Every unit of an open transformer needs a panel of warnings and wiring notes on its front, 20,000 a year.

The front is the side of a varnished steel core, 57 mm wide and 79 mm high; take its lower left corner as datum. A code label already fills the strip up to 13.7 mm from the left. A weld bead, no higher than the face, runs along the bottom 3 mm, and another crosses at 60 to 67 mm height, its edges 0.5 mm below the face; the lower one should stay visible for inspection. The text runs in a tall, narrow column and needs at least 22 x 60 mm. The label goes on after varnishing and baking. In service the face is hot, though below the coil's 120 °C, and it must not peel or shrink.

White polyester film with adhesive keeps its size on a hot core, where paper would brown and vinyl would shrink. A steel-rule die cuts it from printed roll.

It is 24 x 63.5 mm, which holds the text column with a small border. That fits the free width beside the code label with room to place it by hand, and it can start above the lower weld. It does cross the upper bead; since that does not stand out of the face, the film lies straight across it. The label goes on 8 mm up. At 4 mm it would clear the lower weld too, but its top edge would have only 0.5 mm of flat steel above the upper bead's sunken edge, too little to keep it from peeling. At 8 mm the top edge lies at 71.5 mm, with 4.5 mm of flat steel to hold it. The model below draws only the label and doesn't set its height on the core.

The corners are rounded 0.5 mm, because a sharp corner is where a label starts to lift.

The model, in CadQuery:

```python
"""Notice label.

The origin is the middle of the adhesive side, not the corner of the core's face;
X runs to the right, Y up the face and Z out of it.
The label goes on with its lower edge 8 mm above the bottom of the face.
"""

import cadquery as cq

LABEL_T = 0.1
LABEL_R = 0.5
NOTICE_LABEL = (24, 63.5)

result = (
    cq.Workplane("XY")
    .box(*NOTICE_LABEL, LABEL_T, centered=(True, True, False))
    .edges("|Z")
    .fillet(LABEL_R)
)
```
